A crank low in a toy robot works a lever at its shoulder through this part, one for each arm, 400,000 a year. Both pins are acetal, 4.4 mm across and parallel, with centres 109.8 mm apart. The lever's place on its pin lies 16 mm further outboard than the crank's. The gap for the part is 2.6 mm wide on the crank pin and 2.5 mm on the lever pin. Measured from the crank pin, a waist wall stands outboard of the part's middle plane until 65 mm up; it is curved, 3.6 mm off at its widest and 1.5 mm where the part's edge swings nearest. A screw tube stands 2.8 mm inboard of that plane, 56 to 74 mm up as the crank turns. The crank's web turns 1.3 mm inboard of that plane and reaches 9.4 mm from the pin. The force is up to 7.5 N, push and pull, 2.3 times a second, until a clutch slips.

Pushed with 7.5 N over 110 mm, the rod is a buckling case first. In acetal, 4 mm wide and 2.2 mm thick all along, it would give way near 8 N, hardly more than the load. So it is 3.2 mm thick from 22 to 62 mm, and thickened into the step above. That raises the buckling load to about 19 N.

The extra millimetre is on the inboard side, away from the waist wall, and starts 13 mm from the crank pin, clear of the turning web.

The rod runs straight for 62 mm to pass the waist, then slopes outward by 16 mm before the lever. The bend puts the load 9 mm off the middle at worst: 7.5 x 9 mm on that section is about 10 MPa, before what bowing adds. Left free, the rod would bow about 4 mm inboard at full push, and straighten by about 2 mm at full pull. It has only 0.7 mm to the screw tube and 0.4 mm to the waist wall, so it leans on them before the clutch slips, with about 2 N. That rubs, but costs less than 1 N of the 7.5 N, and props the rod against buckling.

The eyes are 7.2 mm across with 4.6 mm holes, and 2.2 mm thick to run free in their gaps. At 7.5 N on 4.4 x 2.2 mm, or 0.8 MPa, they need no bushes, but acetal on acetal pins squeaks and wears when dry, so both eyes are greased at assembly. Injection moulding gives the step for nothing, with a parting line that follows it.

The part in FreeCAD (millimetres):

```python
"""Rod. x runs from the crank pin to the lever pin; z is measured outboard from the robot's middle, so the crank eye's middle plane is at z = 15.5."""

import FreeCAD as App
import Part
from FreeCAD import Vector
from math import radians, tan

CORE_DRAFT = 0.55
PLAY = 0.2
CRANK_PIN_D = 4.4
ROD, ROD_T, ROD_W, ROD_X, ROD_KINKS, ROD_SWELL = 109.8, 2.2, 4.4, (15.5, 31.5), (62, 103), [(13, 0), (22, 1), (84, 1), (94, 0)]


def slope(angle):
    return tan(radians(angle))


def box(x0, x1, y0, y1, z):
    points = [Vector(x0, y0, z), Vector(x1, y0, z), Vector(x1, y1, z), Vector(x0, y1, z)]
    return Part.makePolygon(points + points[:1])


def post(x, start, end, d):
    """A round post or hole along z, d across."""
    return Part.makeCylinder(d / 2, end - start, Vector(x, 0, start))


def rod_line():
    """(along the rod, outward) of its middle: it steps out from the waist to the shoulder."""
    return [(-5, ROD_X[0]), *zip(ROD_KINKS, ROD_X), (ROD + 5, ROD_X[1])]


def make_rod():
    (start, end), (low, high) = ROD_KINKS, ROD_X
    middle = lambda a: low + (high - low) * min(max((a - start) / (end - start), 0), 1)
    stations = sorted([(-5, 0), *ROD_SWELL, (start, ROD_SWELL[1][1]), (end, 0), (ROD + 5, 0)])  # thicker between its eyes, against buckling
    side = [(a, middle(a) - ROD_T / 2 - swell) for a, swell in stations] + [(a, x + ROD_T / 2) for a, x in reversed(rod_line())]

    inset = (34 - 12) * slope(CORE_DRAFT)
    bar = Part.makeLoft([
        box(inset, ROD - inset, -ROD_W / 2 + inset, ROD_W / 2 - inset, 12),
        box(0, ROD, -ROD_W / 2, ROD_W / 2, 34),
    ], True, True)
    rod = bar.multiFuse([post(a, 12, 34, 7.2) for a in (0, ROD)]).removeSplitter()
    for a in (0, ROD):
        rod = rod.cut(post(a, 12, 34, CRANK_PIN_D + PLAY))

    points = [Vector(a, -5, z) for a, z in side]
    profile = Part.Face(Part.makePolygon(points + points[:1]))
    return rod.common(profile.extrude(Vector(0, 10, 0))).removeSplitter()


result = make_rod()
Part.show(result)
```
